Two links of a robot arm are clamped face to face by screws whose friction cannot hold the torque of an emergency stop. Two of these parts carry it across the joint instead.
- Torque 820 N m, either way, with no help from friction.
- They sit opposite each other on a 62.5 radius, square to the joint face, between the screws. Material is available from radius 56.5 to 69.
- On one side is a 7 mm lip, open at its back. On the other is an aluminium ring, which may be entered by 3 mm at most.
- They go in last, from the side, through a gap 6.5 high behind the lip, then drop into place.
- A small set screw from the rim then keeps each from lifting.
- They must come out again without force.
- Dry and enclosed; 1800 a year.

Each pin carries 820 / 2 / 0.0625 = 6560 N. The aluminium ring is the weak partner: with only 3 mm of depth, of which the pin's chamfer leaves 2.8, pressure depends on the diameter. At Ø11 it is 6560 / (11 × 2.8) = 213 MPa; at Ø6 it would be 390, more than the aluminium bears. So the pin is short and thick.

The length is 6: half in the ring, half in the lip, and still low enough for the 6.5 mm gap. Shear in the pin is only 6560 / 95 = 69 MPa, but 42CrMo4 keeps the edges from bruising over repeated stops.

The pin is turned to Ø10.98 for Ø11 holes. With 0.02 of play it drops in by hand, and a magnet lifts it out. Both ends have a 0.2 mm chamfer: larger ones would eat into the 2.8 mm that bears. Blackening guards it from rust without building up the fit.

CAD program (build123d, mm):

```python
"""Large shear pin. A sliding fit: a magnet lifts it out."""

from dataclasses import dataclass
from math import cos, radians, sin, tan
from build123d import *

LIP_PLAY = 0.14
CENTRE_PLAY = 0.02  # of the pin in its holes, on the diameter
LIP_ROOT = 2  # radius at the root of a coupling's slotted lip
PORT_RIM = 2.5  # wall round the recess that centres the lip
BOLT_ROWS = tuple(side + 26 * (k - 2.5) for side in (90, 270) for k in range(6))  # two rows of six screws, with a shear pin in each gap
SPIGOT = (2.2, 1.5)  # step on which the cover ring slides: depth, height
RIM_SLANT = 15
CAP_BOSS = (9.6, 4.4)
SEAL_W = 4
SEAL_LAND = 1.5
BEARING_SHIM = 0.3
REAR_SINK = 3.5
PILOT_H = 2
BOARD_T = 1.6
RING_T = 5
RING_SHIM = 0.6  # chosen from 0.3 to 0.9 by a depth gauge from the brake carrier, it sets the output ring's gap
READ_GAPS = (1.3, 1.6)
TIE_SET_BACK = 5.5


@dataclass(frozen=True)
class Module:
    name: str
    d: float  # barrel
    port: float  # from the axis to the side port's face
    cross: float  # height of the port's axis
    blend: float  # between barrel and port
    band: float  # width of the coupling groove
    rim_rise: float  # slanted rim above the port's axis
    cap_rise: float
    crown_r: float  # flat top of the cap
    pillar_r: float  # cap screws, and the pillars under them
    pillar_angles: tuple
    rib_angles: tuple  # of the cap
    wall: float
    bolts: tuple  # coupling screws: thread, length, count, radius
    eye: float  # of a keyhole
    lip: float  # thickness of the slotted lip, and depth of its recess
    locating_angles: tuple
    mouth_r: float  # opening of the port
    hub: float  # height of the gear's output face
    gear: tuple  # size, ratio
    gear_d: float
    gear_l: float
    output_d: float  # inner ring of the crossed roller bearing
    output_bore: float
    race_w: float  # its width
    teeth_w: float  # width of the rigid ring
    gear_screws: tuple  # thread, length, count, radius
    flange_screws: tuple  # thread, length, count, radius
    bearing: tuple  # of the rotor shaft: bore, outside, width
    washer: tuple  # wave washer: outside, bore, sheet, fitted height, free height, newtons
    clips: tuple  # behind the wave generator, and at the rear bearing on the shaft and in the bore: groove diameter, thickness, width
    seal_d: float
    tube_bearing: tuple  # bore, outside, width
    tube_bore: float
    bush_d: float  # hole for the cable bush
    stator: tuple  # outside, bore, stack, end winding
    rotor_bore: float
    sleeve_r: float  # round the stator
    carrier_screws: tuple  # thread, length, angles
    carrier_t: float
    brake: tuple  # diameter, height, length of its screws
    pillar: float  # under the board
    notch: tuple  # way for the wires at the board's edge: x, width
    leads_y: float  # where the motor's leads leave the sleeve
    tie_ys: tuple
    post: tuple  # where the tie post stands
    capacitors: tuple  # where the bus capacitors stand on the board
    bridge_xs: tuple = None  # ends of the heat bridge; the wrists lose 1 W and need none
    pin: tuple = None  # shear pins across a coupling's face: diameter, length; the wrists' screws hold their torque by friction
    step: float = 1

    r = property(lambda j: j.d / 2)
    neck_r = property(lambda j: j.r - j.step)
    spigot_r = property(lambda j: j.neck_r - SPIGOT[0])
    skirt_z = property(lambda j: j.band - SPIGOT[1])
    recess_r = property(lambda j: j.neck_r - PORT_RIM)
    lip_r = property(lambda j: j.recess_r - LIP_PLAY / 2)
    groove_r = property(lambda j: j.bolts[3] - j.eye / 2 - 1 - LIP_ROOT)
    bolt_angles = property(lambda j: BOLT_ROWS if j.pin else spaced(j.bolts[2]))
    bolt_spots = property(lambda j: polar(j.bolts[3], j.bolt_angles))
    loose_skirt = property(lambda j: j.gear_d / 2 > j.spigot_r)
    room_r = property(lambda j: j.r - j.wall)
    board_r = property(lambda j: j.pillar_r + 4.5)
    pillars = property(lambda j: polar(j.pillar_r, j.pillar_angles))
    shaft_r = property(lambda j: j.bearing[0] / 2)
    keyed_r = property(lambda j: j.shaft_r - 0.5)
    end_r = property(lambda j: j.shaft_r - 1)
    shaft_bore = property(lambda j: j.tube_bearing[0] + 2.5)
    land_r = property(lambda j: (j.bearing[0] + j.bearing[1] + 1) / 4)
    boss_r = property(lambda j: j.stator[1] / 2 - 1 if j.bearing[2] < 5 else j.bearing[1] / 2 + 4.5)
    tube_r = property(lambda j: j.tube_bearing[0] / 2)
    pitch_r = property(lambda j: round(j.gear[0] * 1.27, 1))
    seat_z = property(lambda j: j.hub + j.gear_l)
    floor_z = property(lambda j: j.seat_z + 2 * j.gear_screws[0] + 4)
    gear_grip = property(lambda j: j.gear_screws[1] - 1.5 * j.gear_screws[0] - 0.5)
    cam_z = property(lambda j: j.seat_z - j.teeth_w)
    cam_top = property(lambda j: j.seat_z - 1.5)
    washer_z = property(lambda j: j.seat_z + SEAL_W + SEAL_LAND)
    front_z = property(lambda j: j.washer_z + j.washer[3])
    stack_z = property(lambda j: j.front_z + j.bearing[2] + 2)
    stack_top = property(lambda j: j.stack_z + j.stator[2])
    rear_top = property(lambda j: j.brake_z - REAR_SINK)
    rear_z = property(lambda j: j.rear_top - j.bearing[2])
    sleeve_top = property(lambda j: j.stack_top + j.stator[3] + PILOT_H + 1)
    brake_z = property(lambda j: j.sleeve_top + j.carrier_t)
    board_z = property(lambda j: j.brake_z + j.pillar)
    shaft_end = property(lambda j: j.cam_z - round(2.5 * j.clips[0][1]))
    shaft_top = property(lambda j: j.board_z - READ_GAPS[0] - RING_T - RING_SHIM)
    clip_zs = property(lambda j: (j.cam_z - j.clips[0][1], j.rear_top, j.rear_top + BEARING_SHIM))
    key_zs = property(lambda j: (j.cam_z + j.teeth_w / 2 - 0.5, j.brake_z + j.brake[1] / 2))
    centre_r = property(lambda j: j.tube_bore / 2 + 1)
    tie_x = property(lambda j: -j.tube_r - TIE_SET_BACK)
    post_h = property(lambda j: j.pillar - 10)
    rim_z = property(lambda j: j.cross + j.rim_rise)
    mouth_z = property(lambda j: max(j.sleeve_top + 1, round(j.rim_z - j.r * tan(radians(RIM_SLANT)) - 1)))
    cap_z = property(lambda j: j.cross + j.cap_rise)
    cap_pillar = property(lambda j: round(j.cap_z - CAP_BOSS[1] - j.board_z - BOARD_T, 1))
    port_face = property(lambda j: Plane((j.port, 0, j.cross), (0, 0, -1), (1, 0, 0)))
    rim_face = property(lambda j: Plane(Pos(0, 0, j.rim_z) * Rot(0, -RIM_SLANT, 0)))


LARGE = Module(
    "Large", d=146, port=85, cross=95, blend=10, band=8, rim_rise=56, cap_rise=87, crown_r=64.5, pillar_r=58,
    pillar_angles=(30, 90, 150, 210, 270, 330), rib_angles=(50, 130, 230, 310), wall=5.5,
    bolts=(5, 18, 12, 63), eye=10.5, lip=7, locating_angles=(7, 187), pin=(11, 6), mouth_r=54, hub=9,
    gear=(40, 120), gear_d=135, gear_l=66.5, output_d=96, output_bore=40, race_w=21, teeth_w=17, gear_screws=(6, 65, 12, 60), flange_screws=(8, 16, 8, 36),
    bearing=(30, 42, 7), washer=(41.6, 35, 0.5, 2, 4, 75), clips=((26.6, 1.5, 3.2), (29, 1.5, 2.3), (43.2, 1.5, 2.3)), seal_d=40,
    tube_bearing=(17, 23, 4), tube_bore=14, bush_d=12.5,
    stator=(94, 70, 26, 6), rotor_bore=57, sleeve_r=57.5, carrier_screws=(4, 14, (45, 135, 225, 315)), carrier_t=7,
    brake=(92, 16, 22), pillar=28, notch=(44, 48), leads_y=-12, tie_ys=(-5, 5, 13), post=(52.5, 4), bridge_xs=(-20, 30),
    capacitors=((16, 48), (4, 46), (-33, -24), (-33, -38), (-12, -50), (12, -50)))


def polar(r, angles):
    return [(r * cos(radians(a)), r * sin(radians(a))) for a in angles]


def spaced(count):
    """Even angles that straddle the x axis."""
    return [(k + 0.5) * 360 / count for k in range(count)]


def eased(corners):
    """An outline as (point, radius of the arc that leads to it). A third number chamfers a corner; a negative one rounds it."""
    path = []
    for before, corner, after in zip(corners[-1:] + corners[:-1], corners, corners[1:] + corners[:1]):
        point, size = Vector(corner[:2]), corner[2] if len(corner) > 2 else 0
        if not size:
            path.append((point, 0))
            continue
        back, ahead = (Vector(before[:2]) - point).normalized(), (Vector(after[:2]) - point).normalized()
        reach = size if size > 0 else -size / tan(radians(back.get_angle(ahead)) / 2)
        radius = 0 if size > 0 else size if back.cross(ahead).Z < 0 else -size
        path += [(point + back * reach, 0), (point + ahead * reach, radius)]
    return path


def outline(corners, plane=Plane.XZ):
    path = eased(corners)
    with BuildSketch(plane) as sketch:
        with BuildLine():
            for (start, _), (end, radius) in zip(path[-1:] + path, path):
                if radius:
                    RadiusArc(start, end, radius)
                elif (end - start).length > 1e-6:
                    Line(start, end)
        make_face()
    return sketch.sketch


def shear_pin_profile(j):
    r, length = (j.pin[0] - CENTRE_PLAY) / 2, j.pin[1]
    return [(0, 0), (r, 0, 0.2), (r, length, 0.2), (0, length)]


j = LARGE

with BuildPart() as pin:
    revolve(outline(shear_pin_profile(j)), Axis.Z)

result = pin.part
```
